- Closes the open side of a narrow stain tank, for good and without leaks.
- The tank body is a polypropylene block, 98 mm wide without the ears by which it hangs under the deck, from z -3 to -20 at most. Datum: the deck's top face, middle of the tank.
- The block's open face lies at x -7 and runs from z -126 to -0.5. Its pocket is 82 mm wide and at most 118 mm deep, and open at the top.
- The tank hangs in a deck opening that leaves 5 mm beside this face.
- Filled up to z -8 at most, so 110 mm of liquid presses on it.
- A gel holder moves inside with about 4 mm of room, so the wall mustn't bulge.
- Liquids: dilute acetic acid with dye, and bleach for cleaning, at room temperature.
- Needed: 150 a year.

A joint that stays tight in acid and bleach is best welded, and polypropylene welds only to itself. So the cover is polypropylene too: a flat sheet, laser cut, and hot-gas welded to the block round its edge.

It is 92 mm wide and 122.5 mm high, 3 mm smaller than the block along both sides and the bottom. Of the block's 8 mm of land beside the pocket and under its deepest point, 5 mm lie under the cover. The lower corners are rounded by 4 mm.

The other 3 mm are for the weld. A cover as large as the block couldn't be welded tight: below the ears its square edges would lie flush with the block and leave no place for the welding rod. Here the rod lies in the corner between the cover's edge and the block's face, beside the ears too.

A thickness of 4 mm leaves 1 mm to the deck. It is also stiff enough: at the bottom the liquid presses with 0.0011 N/mm², and a strip held only by the welds at its ends, 92 mm apart, bows by about 0.15 mm even if they give like hinges. It bows outward, away from the holder, which keeps its 4 mm.

The part in build123d (millimetres):

```python
"""Tank cover."""

from build123d import *

TANK_GAP = 14
TANK_W = 82
TANK_WALL = 8
TANK_COVER = 4
TANK_Z = (-126, -0.5)
WELD_LEDGE = 3  # of the block's face, left free for the welding rod along both sides and the bottom


def pad(outline, z0, z1, plane=Plane.XY, mode=Mode.ADD):
    """Sketches an outline of corners (x, y) or (x, y, radius), and extrudes it from z0 to z1 above the plane."""
    with BuildSketch(plane.offset(z0)) as sketch:
        Polygon(*[p[:2] for p in outline], align=None)
        for x, y, r in [p for p in outline if p[2:] and p[2]]:
            fillet(sketch.vertices().sort_by_distance((x, y, 0))[0], r)
    extrude(sketch.sketch, z1 - z0, dir=plane.z_dir, mode=mode)


def mirrored(outline):
    """An outline's right half, and its left half after it."""
    return outline + [(-x, *rest) for x, *rest in outline[::-1]]


with BuildPart() as cover:
    side = TANK_W / 2 + TANK_WALL - WELD_LEDGE
    pad(mirrored([(side, TANK_Z[0] + WELD_LEDGE, 4), (side, TANK_Z[1])]), -TANK_GAP / 2 - TANK_COVER, -TANK_GAP / 2, Plane.YZ)

result = cover.part
```
